An operator steers a hanging glass lifter by a loop, of which this is the lower half. Heights are from the hub's axis. Its two upright ends pass through 25.2 mm holes, 500 mm apart, in a cross bar that spans 60 to 100 mm, and meet the upper half's 25 x 2 mm tube at 170 mm. It must pass under the hub, 100 mm in diameter, with at least 30 mm for gloved fingers. A pull of 300 N may act at its lowest point, square to the loop. Indoor use, 30 a year.

The holes and the upper half settle the tube: 25 mm outside with a 2 mm wall, which is also a good size to grip. I bend it in S235, which bends and welds easily, into one U with two equal bends.

The bends have a 75 mm radius, three times the tube's diameter, so the thin wall doesn't wrinkle. The level run's axis lies 96 mm below the hub's, which leaves 33.5 mm for fingers. The legs stay straight for 81 mm below the bar, so the whole U slides up through both holes before welding.

A 300 N pull at the middle gives at most 150 N x 250 mm = 37.5 N m, or 49 MPa in this tube. S235 yields at 235 MPa, so a thicker wall would only add weight.

CAD program (build123d, mm):

```python
"""Lower handle, drawn upside down: the origin lies midway between its ends, 170 mm above the hub's axis, and Y points down."""

from build123d import *

HANDLE_D, HANDLE_WALL, HANDLE_W, HANDLE_R = 25, 2, 500, 75
HANDLE_SEAM = 170
HANDLE_BOTTOM = -96
leg = HANDLE_SEAM - HANDLE_BOTTOM

with BuildPart() as part:
    with BuildLine() as path:
        FilletPolyline((-HANDLE_W / 2, 0), (-HANDLE_W / 2, leg), (HANDLE_W / 2, leg), (HANDLE_W / 2, 0), radius=HANDLE_R)
    with BuildSketch(Plane((-HANDLE_W / 2, 0, 0), z_dir=(0, 1, 0))):
        Circle(HANDLE_D / 2)
        Circle(HANDLE_D / 2 - HANDLE_WALL, mode=Mode.SUBTRACT)
    sweep(path=path.line)

result = part.part
```
